We need the moving half of a hinge, two a year, that carries a robot car's 80 g sensor boom. The sensor board ends 276 mm ahead of the hinge, and sideways shake there should stay near 1 mm. From the middle of the hinge axis, x runs along the boom, y left and z up. The boom's root is a flat sheet starting at x 3 and 64 mm wide, with M2 holes at x 12, y ±9.75 and ±22.75. The pin is 2 mm across, and the fixed half's knuckles begin at y ±24. The fixed half's top lies 1 mm below the axis and reaches back to x -14.5. The boom normally points 5° down and must stop after rising 15°. An optical sensor at y -36.5 looks inward at x 13, 2.5 mm above the axis; it should be covered normally and uncovered as the boom rises.

Shake at the sensors comes from the knuckles, so they stand wide apart, at y 15.7 to 23.7 on each side. They are curled tight from 1 mm C260 brass and then reamed in line to 2.03 mm. Over 47 mm that play gives about 0.3 mm at the sensors, and the 0.3 mm gaps beside the fixed knuckles add 0.6 mm.

The leaf is 17 × 64 mm and lies under the whole width of the boom's root. Three windows between the screws save mass.

A tongue 15 mm wide runs back to x -11.5. With the boom 10° above level its tip meets the fixed half: (1 + 1.015 × cos 10°) / sin 10° = 11.5 mm.

On the right edge a flag 10 mm wide is bent up, 1.5 mm from the sensor. It covers the beam normally, and lifts 13 × sin 15° = 3.4 mm at full rise.

CAD program (CadQuery, mm):

```python
"""Hinge leaf. The moving leaf. Its tongue stops the boom's rise, and its flag stands before the slope sensor."""

import math
import cadquery as cq

PITCH_RANGE = 15  # boom, each way
SIDES = (-1, 1)  # right, left
CLEAR = {2: 2.4, 2.5: 2.9, 2.6: 2.9, 3: 3.4}  # clearance holes
HINGE_PIN = 2
LEAF_T = 1
CURL = 285
KNUCKLE_BORE = 2.03  # the moving knuckles are curled tight and reamed, so that the sensor bar doesn't shake sideways
MOVING_KNUCKLE = (15.7, 23.7)
TONGUE_W = 15
LEAF, LEAF_UNDER = (3, 20), KNUCKLE_BORE / 2
LEAF_WINDOWS = [((12.5, 0), 10, 12), ((12.5, -16.25), 10, 7), ((12.5, 16.25), 10, 7)]
FLAG, FLAG_H = (8, 18), 6
BOOM_SLOPE = 5
BOOM_UNDER = LEAF_UNDER + LEAF_T
BOOM_OUTLINE = [(3, 32), (105, 27), (160, 20), (222, 20)]
GROOVE_PITCH = 6.5
BOOM_SCREWS = [(12, k * GROOVE_PITCH) for k in (-3.5, -1.5, 1.5, 3.5)]


def across(x):
    """A sketch plane at x whose own x and y are the car's y and z."""
    return cq.Workplane("YZ", origin=(x, 0, 0))


def along(y):
    """A sketch plane at y whose own x and y are the car's x and z; it faces -y."""
    return cq.Workplane("XZ", origin=(0, y, 0))


def polar(radius, angle):
    return radius * math.cos(math.radians(angle)), radius * math.sin(math.radians(angle))


rise, half = math.radians(PITCH_RANGE - BOOM_SLOPE), BOOM_OUTLINE[0][1]
tongue = (HINGE_PIN / 2 + LEAF_UNDER * math.cos(rise)) / math.sin(rise)
knee = (-half - 1, BOOM_UNDER + LEAF_T)
plan = cq.Workplane("XY", origin=(0, 0, LEAF_UNDER))

# flat sheet with its tongue
leaf = (
    plan.moveTo((LEAF[0] + LEAF[1]) / 2, 0)
    .rect(LEAF[1] - LEAF[0], 2 * half)
    .extrude(LEAF_T)
    .edges("|Z")
    .fillet(1)
)
leaf = leaf.union(plan.moveTo((LEAF[0] - tongue) / 2, 0).rect(LEAF[0] + tongue, TONGUE_W).extrude(LEAF_T))

# screw holes and windows
leaf = leaf.cut(plan.pushPoints(BOOM_SCREWS).circle(CLEAR[2] / 2).extrude(LEAF_T))
for centre, length, width in LEAF_WINDOWS:
    leaf = leaf.cut(plan.moveTo(*centre).rect(length, width).extrude(LEAF_T).edges("|Z").fillet(2))

# knuckles, curled from the sheet
for s in SIDES:
    knuckle = (
        along(s * MOVING_KNUCKLE[0])
        .moveTo(LEAF[0], BOOM_UNDER)
        .lineTo(0, BOOM_UNDER)
        .threePointArc(polar(BOOM_UNDER, 90 + CURL / 2), polar(BOOM_UNDER, 90 + CURL))
        .lineTo(*polar(LEAF_UNDER, 90 + CURL))
        .threePointArc(polar(LEAF_UNDER, 90 + CURL / 2), (0, LEAF_UNDER))
        .lineTo(LEAF[0], LEAF_UNDER)
        .close()
        .extrude(-s * (MOVING_KNUCKLE[1] - MOVING_KNUCKLE[0]))
    )
    leaf = leaf.union(knuckle)

# flag, bent up from the edge
flag = (
    across(FLAG[0])
    .moveTo(-half, LEAF_UNDER)
    .lineTo(knee[0], LEAF_UNDER)
    .tangentArcPoint((knee[0] - 2 * LEAF_T, knee[1]), relative=False)
    .lineTo(knee[0] - 2 * LEAF_T, LEAF_UNDER + FLAG_H)
    .lineTo(knee[0] - LEAF_T, LEAF_UNDER + FLAG_H)
    .lineTo(knee[0] - LEAF_T, knee[1])
    .tangentArcPoint((knee[0], BOOM_UNDER), relative=False)
    .lineTo(-half, BOOM_UNDER)
    .close()
    .extrude(FLAG[1] - FLAG[0])
)
leaf = leaf.union(flag)

result = leaf
```
